- Two of these carry the foot of the cylinder that lifts a rock breaker's boom.
- Datum is the cylinder's lower pin, 55 mm in diameter.
- A steel deck lies 170 mm below it and ends about 360 mm from the slewing axis; the pin is at 355 mm.
- An upright plate stands 155 mm behind the pin and reaches 270 mm above the deck.
- The cylinder's eye is 70 mm wide and turns between the pair.
- The pin's flag is locked by an M12 bolt 80 mm straight below the pin. The bolt reaches 18 mm into the part.
- The pair takes 196 kN of thrust and 135 kN of pull at peak. The cylinder swings from 4° past upright, toward the slewing axis, down to 8° above level, pointing outward.
- Outdoors, struck by small stones. 120 a year.

Thrust comes down when the cylinder stands upright and backward when it lies low. The lug therefore needs two roots, one on the deck and one on the upright plate. It is a single profile with a foot 135 mm long and a back edge 190 mm high, both welded. The corner between them is cut off by 20 mm at 45°. A sharp corner would meet the fillet weld that already joins the upright plate to the deck, and the lug wouldn't seat.

It is laser-cut from 25 mm S355. Half the peak thrust on the pin gives 98,000 / (55 × 25) = 71 MPa. The head has a 60 mm radius, so half the peak pull on the two sides of the bore gives 67,000 / (2 × 32.5 × 25) = 41 MPa.

The bore is reamed in line with its partner after welding, because the heat moves both. The M12 hole for the flag lies below the pin, where the plate is solid, and 25 mm is deeper than the bolt reaches.

The part in CadQuery (millimetres):

```python
"""Lift foot lug, drawn flat: x is measured from the slewing axis and y up from the floor, so the cylinder's lower pin is at (-355, 600)."""

import math
import cadquery as cq

PLATE = 25  # flanges, deck, cheeks and lugs
FOOT_RING = (860, 560, 20)  # outside, inside, thickness
STOOL_DRUM_H, PEDESTAL_DRUM_H = 95, 111
FACING = 2
STOOL_FLANGE_Z = FOOT_RING[2] + STOOL_DRUM_H
BASE_FLANGE_Z = STOOL_FLANGE_Z + PLATE
SEAT_Z = BASE_FLANGE_Z + PLATE + PEDESTAL_DRUM_H
RING_Z, RING_H, RING_STEP = SEAT_Z + PLATE - FACING, 100, 10
RING_PILOT = 4
DECK_Z = RING_Z + RING_STEP + RING_H - RING_PILOT
DECK_TOP = DECK_Z + PLATE
FRONT_X = -200
PIN = 55
FLAG_ARM = 80
LIFT_BASE = (-355, 600)
LUG_R = 60
ROOT_CUT = 20  # the inner corner is cut off at 45 degrees, to clear the fillet weld between upright plate and deck


def polar(r, angle, centre=(0, 0)):
    return centre[0] + r * math.cos(math.radians(angle)), centre[1] + r * math.sin(math.radians(angle))


def heading(a, b):
    return math.degrees(math.atan2(b[1] - a[1], b[0] - a[0]))


def tangent_point(point, side):
    """Where the line from a point touches the lug's round end; side is 1 or -1, anticlockwise or clockwise from the point."""
    angle = math.degrees(math.acos(LUG_R / math.dist(LIFT_BASE, point)))
    return polar(LUG_R, heading(LIFT_BASE, point) + side * angle, LIFT_BASE)


front_top = (FRONT_X, LIFT_BASE[1] + 40)
back_root = (LIFT_BASE[0], DECK_TOP)

result = (
    cq.Workplane("XY")
    .moveTo(*back_root)
    .lineTo(FRONT_X - ROOT_CUT, DECK_TOP)
    .lineTo(FRONT_X, DECK_TOP + ROOT_CUT)
    .lineTo(*front_top)
    .lineTo(*tangent_point(front_top, 1))
    .threePointArc((LIFT_BASE[0] - LUG_R, LIFT_BASE[1]), tangent_point(back_root, -1))
    .close()
    .moveTo(*LIFT_BASE)
    .circle(PIN / 2)
    .moveTo(LIFT_BASE[0], LIFT_BASE[1] - FLAG_ARM)
    .circle(12 / 2)
    .extrude(PLATE)
)
```
